The servo for a robot's elbow hangs inside the arm's lower link and drives a belt above it. It needs a mount that can shift to tension the belt. Origin: the servo's axis and its upward flange face.

- Servo: 0.7 kg, flange 42 mm square, pilot 30 x 2 mm, four 3.4 mm holes on a circle of 50 mm, screwed from below. From 36 mm toward the elbow its body rises 4 mm above the flange face.
- Its pulley begins 3.5 mm above the flange face.
- Link: two ledges facing down, 3 mm above the flange face, from 44.5 mm outward on either side. M4 threads at ±50 mm across and ±14 mm along the link.
- Adjustment: ±2 mm along the link.
- Belt pull: up to 55 N, 10.5 mm up.
- Two cable tie mounts, 10 mm wide across the link and held by M3 screws, hang at 29 and 40 mm to one side.
- Volume: 400 a year.

Height decides this part. Between the servo's flange and its pulley there are 3.5 mm, and the ledges lie 3 mm up. A flat 3 mm plate fits exactly and leaves 0.5 mm under the pulley.

At that thickness I prefer stainless 304 to aluminium. It is nearly three times as stiff over the 89 mm between the ledges, and its M3 threads, only six turns long, stand repeated tightening better. These threads take the servo's screws and the two tie mounts, so no nuts are needed where the belt runs.

Four slots, 4.5 mm wide, let the plate slide 2 mm either way along the link. The plate is 113 mm wide, to reach past the slots, and 46 mm long. It ends 23 mm from the axis, well short of the servo's body at 36.

Outline and slots are laser-cut. The pilot hole locates the servo, so it is bored on the mill, where the threads are cut too.

The part in CadQuery (millimetres):

```python
"""Elbow motor plate."""

import cadquery as cq

CLEAR = {2: 2.4, 2.5: 2.9, 3: 3.4, 4: 4.5, 5: 5.5, 6: 6.6, 8: 9, 10: 11}

pilot, circle, screw = 30, 50, 3
levels = (746, 749)
slot_x, slot_y, slot_screw = 50, 14, 4  # of a motor plate, from the motor's axis
PLATE_END = 9
TIES = {
    "elbow motor": (29, 0),
    "elbow": (40, 0),
}

thickness = levels[1] - levels[0]
plate = (
    cq.Workplane("XY")
    .rect(2 * (slot_x + thickness + 3.5), 2 * (slot_y + PLATE_END))
    .extrude(thickness)
    .edges("|Z")
    .fillet(4)
)
top = cq.Workplane("XY", origin=(0, 0, thickness))

result = (
    plate.copyWorkplane(top)
    .hole(pilot)
    .copyWorkplane(top)
    .rarray(2 * slot_x, 2 * slot_y, 2, 2)
    .slot2D(4 + CLEAR[slot_screw], CLEAR[slot_screw], 90)
    .cutThruAll()
    .copyWorkplane(top)
    .polarArray(circle / 2, 45, 360, 4)
    .hole(screw)
    # M3 for the tie mounts
    .copyWorkplane(top)
    .pushPoints(list(TIES.values()))
    .hole(3)
)
```
